This arm joins a robot's shoulder and elbow, 850 mm apart. Datum: shoulder axis, x to the elbow, y along the axes, angles from x upward. The arm lies on the −y side.

Reducer outputs bolt on at y −122 (shoulder) and y −157 (elbow). Each has a 256 mm pilot, 4 mm long, and in three groups 18 M10 threads at radius 110, 12° apart, and 6 M14 at radius 86, 20° apart; one group points away from the other joint. The reducers' cases, up to 336 mm across, reach to y −116 (shoulder) and y −151 (elbow). Peak torque is 6600 N m.

Shoulder buffers strike at radius 196, y −96, on flanks 15 mm outside the lines at −15° and 91°. Elbow buffers strike 196 mm before the elbow, y −122, 39 mm either side of x. Each blow is 34 kN.

A 44 mm conduit runs inside at y −258, in 72 mm grommets. Zeroing pins (6 mm) sit at radius 190, −15°, y −84, and at x 666, y −116. Add an M8 earth point, and two M8 threads 32 mm apart at x 225 outside. 400 a year.

Stiffness governs, since any twist here is multiplied at the tool. Ductile iron gives it, and a sand casting round one core gives a closed box section with room for the conduit.

Walls are 8 mm. At the slim end, near x 600, the section is about 208 × 159 mm. With its drafted sides and rounded corners its modulus is about 300 000 mm³, so the full 6600 N m would bend it at only 22 MPa.

Each eye has a solid 35 mm floor under the reducer's output. The screws sit at the bottom of a recess 246 mm across, open to the outside, so they are driven from there with the drives already in place. They clamp 27 mm of iron.

The core leaves through both recesses, and the 72 mm conduit way runs between them. The stop lugs are cast on. Both hubs face the same way, so one machining set-up cuts pilots and pin holes true to each other.

The part in CadQuery (millimetres):

```python
"""Link arm."""

import math
import cadquery as cq

LINK_L = 850
PITCH = {3: 0.5, 4: 0.7, 5: 0.8, 6: 1, 8: 1.25, 10: 1.5, 12: 1.75, 14: 2, 16: 2, 20: 2.5, 50: 1.5}
TAP_DRILL = {3: 2.5, 4: 3.3, 5: 4.2, 6: 5, 8: 6.8, 10: 8.5, 12: 10.2, 14: 12, 16: 14, 20: 17.5}
CLEAR = {3: 3.4, 4: 4.5, 5: 5.5, 6: 6.6, 8: 9, 10: 11, 12: 13.5, 14: 15.5, 16: 17.5, 20: 22}
COUNTERBORE = {5: 10, 6: 11, 8: 15, 10: 18, 14: 24}
SPOT_D = 20  # spot face under the earth lug
LEAD = 0.8  # lead-in chamfer of seats


def polar(r, angle):
    return r * math.cos(math.radians(angle)), r * math.sin(math.radians(angle))


CASE_D = 336
OUTPUT_D, OUTPUT_Z, OUTPUT_PILOT = 256, 72, 4
OUTPUT_SMALL = [polar(110, 120 * group + 12 * k) for group in range(3) for k in (-2.5, -1.5, -0.5, 0.5, 1.5, 2.5)]
OUTPUT_LARGE = [polar(86, 120 * group + side * 10) for group in range(3) for side in (-1, 1)]
EYE_R, EYE_FLOOR, EYE_SINK = 123, 35, 8  # the recess in which an output's screws sit
NOTCH_PIN = (6, 5)
NOTCH_HOLE = (7.5, 0.5)
A2_SEAT = -50
A2_STOP_R = 196
A2_GAUGE_R, A2_LUG_Y = 190, -84
SMALL_THREAD = 13
A3_SEAT = -85
SHOULDER_R, ELBOW_R, WAIST, LINK_PARTING, LINK_WALL = 152, 144, ((190, 123), (640, 102)), -205, 8
SHOULDER_Y, ELBOW_Y = A2_SEAT - OUTPUT_Z, A3_SEAT - OUTPUT_Z
LINK_OUTER = [(-170, -240), (-60, -288), (80, -322), (260, -340), (450, -343), (620, -334), (750, -315), (880, -284), (1010, -245)]
LINK_INNER = [(150, SHOULDER_Y + OUTPUT_PILOT), (300, -156), (470, -180), (600, -176), (705, ELBOW_Y + OUTPUT_PILOT)]
LINK_WAY_Y, LINK_WAY_D = -258, 72
A2_LUGS, A3_LUG, A3_LUG_Y = (-15, 91), 180, -116
SHOULDER_RIB_R, SHOULDER_RIB = 164, (-150, -75)  # the rib along the shoulder's rim: from, to
LINK_EARTH = (85, 0)  # in the shoulder's eye, behind the conduit
A3_GAUGE_R = 184
A3_STOP_R = 196


def facing(origin, normal, x=(1, 0, 0)):
    """A plane whose normal points out of the metal."""
    return cq.Plane(origin, x, normal)


def right_side(y, x=0, z=0):
    """The plane at y that looks to the robot's right; its own x and y are the piece's x and z."""
    return facing((x, y, z), (0, -1, 0))


def left_side(y, x=0, z=0):
    return facing((x, y, z), (0, 1, 0))


def turned(profile, plane):
    """A solid of revolution about the plane's normal, from (diameter, height) corners."""
    solid = cq.Workplane("XZ").polyline([(d / 2, z) for d, z in profile]).close().revolve(360, (0, 0), (0, 1))
    return cq.Workplane(obj=solid.val().moved(plane.location))


def rod(d, z0, z1, plane, end_d=None):
    return turned([(0, z0), (d, z0), (end_d or d, z1), (0, z1)], plane)


def point_of(d):
    """The height of a 140 degree drill's point."""
    return d / 2 * math.tan(math.radians(20))


def tap_hole_depth(m, depth):
    return depth + 3 * PITCH[m]


def tapped(plane, m, depth, above=1):
    """A blind thread with its tapping hole."""
    d, deep = TAP_DRILL[m], tap_hole_depth(m, depth)
    return turned([(0, above), (m, above), (m, -depth), (d, -depth), (d, -deep), (0, -deep - point_of(d))], plane)


def reamed(plane, d, depth, spare=2):
    """A blind H7 pin hole, drilled a little deeper."""
    return turned([(0, 1), (d, 1), (d, -depth), (d - 0.3, -depth), (d - 0.3, -depth - spare), (0, -depth - spare - point_of(d - 0.3))], plane)


def earth_boss(plane):
    """As cast, with its stock."""
    return rod(SPOT_D + 2, -4, 2, plane, SPOT_D)


def seat(plane, d, depth):
    """An H7 bore with its lead-in."""
    return turned([(0, 0.5), (d + 2 * LEAD + 1, 0.5), (d, -LEAD), (d, -depth), (0, -depth)], plane)


def counterbored(body, plane, points, m, depth, above):
    """Screw holes; the heads bear on the plane."""
    top = cq.Workplane(plane).workplane(offset=above)
    return body.copyWorkplane(top).pushPoints(points).cboreHole(CLEAR[m], COUNTERBORE[m], above, above + depth, clean=False)


def drafted(sketch, plane, depth, draft):
    """A sketch drawn out along the plane's normal (against it, if depth is negative), narrowing by the draft."""
    return cq.Workplane(plane).placeSketch(sketch).extrude(depth, taper=draft)


def oblong(w, h, radius, r=0, angle=0):
    """A rounded rectangle, r from the origin and turned by the angle."""
    return cq.Sketch().push([polar(r, angle)]).rect(w, h, angle=angle).reset().vertices().fillet(radius)


SHOULDER_HUB, ELBOW_HUB = left_side(SHOULDER_Y + OUTPUT_PILOT), left_side(ELBOW_Y + OUTPUT_PILOT, LINK_L)
SHOULDER_SCREW_SEAT = facing((0, SHOULDER_Y - EYE_FLOOR + EYE_SINK, 0), (0, -1, 0), (-1, 0, 0))
ELBOW_SCREW_SEAT = facing((LINK_L, ELBOW_Y - EYE_FLOOR + EYE_SINK, 0), (0, -1, 0))
LINK_PADS = [(225, 72, 38, 18, -345), (650, 70, 44, 6, -337)]  # x, width, height, corner, y
LINK_PAD_HOLES = [(0, -16), (0, 16)]
LINK_NOTCHES = [left_side(A2_LUG_Y, *polar(A2_GAUGE_R, A2_LUGS[0])), left_side(A3_LUG_Y, LINK_L - A3_GAUGE_R)]
LINK_EARTH_SEAT = right_side(SHOULDER_Y - EYE_FLOOR - 2, *LINK_EARTH)


def link_outline(y, inset=0, narrowed=0):
    """The side view at y: two eyes, and tapering flanks that flare into them; narrowed all round by the draft."""
    (x0, h0), (x1, h1) = WAIST
    slope = (h1 - h0) / (x1 - x0)
    along = cq.Vector(1, slope, 0).normalized()
    out = cq.Vector(-along.y, along.x, 0)
    flare_r = 300 + inset + narrowed
    shoulder_r, elbow_r = SHOULDER_R - inset - narrowed, ELBOW_R - inset - narrowed

    def flare(x, r, side):
        """The upper flare's end on the eye, its middle, and its end on the flank."""
        reach = (h0 - inset + slope * (x - x0)) * along.x - narrowed + flare_r
        centre = out * reach + along * (side * math.sqrt((r + flare_r) ** 2 - reach**2))
        to_eye, to_flank = centre.normalized() * -1, out * -1
        points = [centre + d * flare_r for d in (to_eye, (to_eye + to_flank).normalized(), to_flank)]
        return [(x + p.x, p.y) for p in points]

    eye0, mid0, flank0 = flare(0, shoulder_r, 1)
    eye1, mid1, flank1 = flare(LINK_L, elbow_r, -1)

    def low(p):
        return p[0], -p[1]

    return (
        cq.Workplane(right_side(y))
        .moveTo(*eye0)
        .threePointArc((-shoulder_r, 0), low(eye0))
        .threePointArc(low(mid0), low(flank0))
        .lineTo(*low(flank1))
        .threePointArc(low(mid1), low(eye1))
        .threePointArc((LINK_L + elbow_r, 0), eye1)
        .threePointArc(mid1, flank1)
        .lineTo(*flank0)
        .threePointArc(mid0, eye0)
        .close()
        .val()
    )


def link_slab(inset, outer):
    """The top view of the link arm, beyond the parting on one side."""
    if outer:
        line = [(x, y + inset) for x, y in LINK_OUTER]
        view = cq.Workplane("XY").spline(line)
    else:
        arch = [(x, y - inset) for x, y in LINK_INNER]
        line = [(LINK_OUTER[0][0], arch[0][1]), (LINK_OUTER[-1][0], arch[-1][1])]
        view = (
            cq.Workplane("XY")
            .moveTo(*line[0])
            .lineTo(*arch[0])
            .spline(arch[1:], tangents=[(1, 0), (1, 0)], includeCurrent=True)
            .lineTo(*line[1])
        )
    back = LINK_PARTING + (5 if outer else -5)
    return view.lineTo(line[-1][0], back).lineTo(line[0][0], back).close().extrude(400).translate((0, 0, -200))


def link_body(inset=0):
    halves = []
    for outer, depth, draft, radius in ((True, 150, 3, 16), (False, -100, 1.5, 10)):
        narrowed = abs(depth) * math.tan(math.radians(draft))
        ends = [link_outline(LINK_PARTING, inset), link_outline(LINK_PARTING - depth, inset, narrowed)]
        half = cq.Workplane(obj=cq.Solid.makeLoft(ends, True)).intersect(link_slab(inset, outer))
        caps = half.faces().filter(lambda f: f.normalAt().y * (-1 if outer else 1) > 0.6)
        halves.append(caps.edges("not |Z").fillet(max(radius - inset, 5)))
    return halves[0].union(halves[1])


def shoulder_rib(depth):
    first, last = SHOULDER_RIB
    sector = [polar(EYE_R, first), polar(300, first), polar(300, last), polar(EYE_R, last)]
    parting = right_side(LINK_PARTING)
    disc = cq.Workplane(parting).circle(SHOULDER_RIB_R).extrude(depth, taper=1.5)
    return cq.Workplane(parting).polyline(sector).close().extrude(depth, taper=1.5).intersect(disc)


def link_casting():
    casting = link_body()
    for x, w, h, corner, y in LINK_PADS:
        casting = casting.union(drafted(oblong(h + 4, w + 4, corner + 2), right_side(-320, x), -320 - y, 5))
    for angle in A2_LUGS:
        lug = oblong(80, 36, 8, A2_STOP_R - 26, angle)
        for depth in (LINK_PARTING - A2_LUG_Y, 6):
            casting = casting.union(drafted(lug, right_side(LINK_PARTING), depth, 1.5))
    for depth in (-55, 6):
        casting = casting.union(shoulder_rib(depth))
    casting = casting.union(drafted(oblong(44, 82, 8, A3_STOP_R, A3_LUG), right_side(-180, LINK_L), -180 - A3_LUG_Y, 2))
    for hub in (SHOULDER_HUB, ELBOW_HUB):
        casting = casting.cut(rod(CASE_D + 10, 0, 50, hub, CASE_D + 14), clean=False)
    return casting


def link_eye(x, y):
    """The recess over an output's screws, with its slightly deeper centre."""
    return turned([(0, -3), (116, -3), (120, 0), (2 * EYE_R - 6, 0), (2 * EYE_R, 3), (2 * EYE_R + 6, 200), (0, 200)], right_side(y - EYE_FLOOR, x))


def link_room():
    # The hollow between the eyes
    room = link_body(LINK_WALL)
    for x in (0, LINK_L):
        room = room.cut(rod(2 * (EYE_R + 32), 0, 400, right_side(0, x)), clean=False)
    room = room.union(link_eye(0, SHOULDER_Y)).union(link_eye(LINK_L, ELBOW_Y))
    room = room.cut(earth_boss(LINK_EARTH_SEAT), clean=False)
    way = cq.Workplane("YZ", origin=(60, LINK_WAY_Y, 0)).circle(LINK_WAY_D / 2).extrude(LINK_L - 120)
    return room.union(way)


link = link_casting().cut(link_room(), clean=False)
for hub, screws in ((SHOULDER_HUB, SHOULDER_SCREW_SEAT), (ELBOW_HUB, ELBOW_SCREW_SEAT)):
    link = link.cut(seat(hub, OUTPUT_D, OUTPUT_PILOT), clean=False)
    link = counterbored(link, screws, OUTPUT_SMALL, 10, 30, 12)
    link = counterbored(link, screws, OUTPUT_LARGE, 14, 30, 12)
x, _, _, _, y = LINK_PADS[0]
link = link.copyWorkplane(cq.Workplane(right_side(y, x))).pushPoints(LINK_PAD_HOLES).hole(8, 24, clean=False)
for plane in LINK_NOTCHES:
    link = link.cut(reamed(plane, NOTCH_PIN[0], *NOTCH_HOLE), clean=False)
# Takes the machining stock off the earth boss
link = link.cut(rod(SPOT_D + 4, 0, 8, LINK_EARTH_SEAT), clean=False)
link = link.cut(tapped(LINK_EARTH_SEAT, 8, SMALL_THREAD), clean=False)

result = link
```
